A hydraulic ram lifts a pallet truck's fork carriage. Its eye is pinned between two lugs on the carriage, and this is one of them. Datum: the pin's axis; mm.

- Pin: 20 in diameter, reamed in line after welding.
- Ram: 40 in diameter, near vertical, between lugs 45 apart.
- Carriage plate: vertical, its face 71 behind the pin; free for welding from 55 above the pin to 400 below.
- Box-section bar along the plate's top: underside 55 above the pin, reaching 60 forwards from the plate.
- With the ram in, the cylinder's head, 68 across, comes to 37 below the pin.
- Load: up to 37 kN upwards on the pair, when a bump jolts the laden truck.
- Needed: 600 a year.

The load pushes up, 71 mm in front of the plate that has to take it. So the lug should lean on both neighbours: the plate behind and the bar above.

It is laser-cut from 12 mm S355. The laser cuts the pin's hole to 18 mm, which leaves 2 mm on the diameter for the reamer; cut at the finished 20 mm, it would leave the reamer nothing to take after welding. The top edge follows the bar's underside for 52 mm, and the back edge runs 320 mm down the plate. Below the pin the lug shrinks to a slim tail, 23 mm deep and tapering to 12. The tail spreads the pull along the plate and stays clear of the cylinder.

Each lug takes 18.7 kN. Where the arm meets the tail it is 77 mm high, and the bending there is 18,700 x 48 / 11,860 = 76 MPa, even without the bar's help. The pin bears on the reamed hole with 78 MPa. Above it about 29.5 mm of steel remain.

The lower edge lies 22 mm under the pin, so the cylinder's head, which leans a little, stops about 12 mm short of it.

CAD program (CadQuery, mm):

```python
"""Ram lug. The pin's axis runs along Y at x 406, z 645; x points back to the carriage plate, z up."""

import cadquery as cq

CHEEK_T = 12
PIN_D = 20
REAM = 2  # the laser-cut hole is this much smaller, for reaming in line after welding
HEEL_X = 485
CARRIAGE_T = 8
CARRIAGE_TOP = 740
TOP_BAR = (60, 40, 4, 262)  # deep, high, wall, half length
CARRIAGE_FACE = HEEL_X - CARRIAGE_T
HEAD_PIN = cq.Vector(406, 0, 645)

top, x, z = CARRIAGE_TOP - TOP_BAR[1], HEAD_PIN.x, HEAD_PIN.z

# side view (x, z); a third number rounds that corner
points = [
    (CARRIAGE_FACE, top),
    (CARRIAGE_FACE - TOP_BAR[0] + 8, top),
    (x - 24, z + 20, 30),
    (x - 24, z - 22, 20),
    (x + 48, z - 22, 10),
    (CARRIAGE_FACE - 12, 380),
    (CARRIAGE_FACE, 380),
]

# a plate of CHEEK_T with its pin hole
result = (
    cq.Workplane("XZ")
    .workplane(offset=-CHEEK_T / 2)
    .polyline([p[:2] for p in points])
    .close()
    .moveTo(x, z)
    .circle((PIN_D - REAM) / 2)
    .extrude(CHEEK_T)
)
for px, pz, r in [p for p in points if len(p) > 2]:
    result = result.edges(cq.selectors.NearestToPointSelector((px, 0, pz))).fillet(r)
```
